Square connectors on a motor must keep out coolant mist. The same seal is used at three joints: under a hollow pedestal, between pedestal and connector, and under a second connector.

- Connector: flange 38.1 square, with a body 28 across passing through the joint.
- Four M3 screws on a 29.4 square. Round each sits a metal stop ring, 5.5 across and 0.8 high, which sets the closed gap and carries the earth.
- The smallest seat is 40 square. The pedestal and the second connector's seat are hollow, up to 36 across between their walls.
- Oil and coolant, 0 to 40 °C outside, warmer at the motor.
- Needed: 60,000 a year.

The stops fix the closed gap at 0.8, so the sheet's thickness sets the squeeze. At 1.0 mm the rubber is pressed by a fifth, whatever the screws' torque. NBR stands up to oil and coolant.

The outline is 40 square with 4 mm corners, which fills the smallest seat. Sealing is narrowest at the middle of each side: beside a 36 mm hollow, the 38.1 mm connector flange clamps only about 1 mm of rubber on the wall.

The port is 30 across and passes the connector's body with 1 mm all round. Four 5.5 mm holes hold the stops, with 3 mm of rubber between hole and port and 2.5 mm to the edge.

A flat shape like this needs only a steel-rule die.

The part in FreeCAD (millimetres):

```python
"""Gasket."""

import FreeCAD as App
import Part
from FreeCAD import Vector

SHELL_HOLES = 29.4
GASKET = 40
GASKET_T = 1
PORT_D = 30
STOP_D = 5.5
PEDESTAL_R = 4
SHELL_SCREWS = [(x * SHELL_HOLES / 2, y * SHELL_HOLES / 2) for x, y in ((1, 1), (-1, 1), (-1, -1), (1, -1))]

gasket = Part.makeBox(GASKET, GASKET, GASKET_T, Vector(-GASKET / 2, -GASKET / 2, 0))
corners = [e for e in gasket.Edges if e.BoundBox.ZLength > GASKET_T / 2]
gasket = gasket.makeFillet(PEDESTAL_R, corners)

holes = [Part.makeCylinder(PORT_D / 2, GASKET_T + 2, Vector(0, 0, -1))]
for x, y in SHELL_SCREWS:
    holes.append(Part.makeCylinder(STOP_D / 2, GASKET_T + 2, Vector(x, y, -1)))
gasket = gasket.cut(holes)

result = gasket
Part.show(result)
```
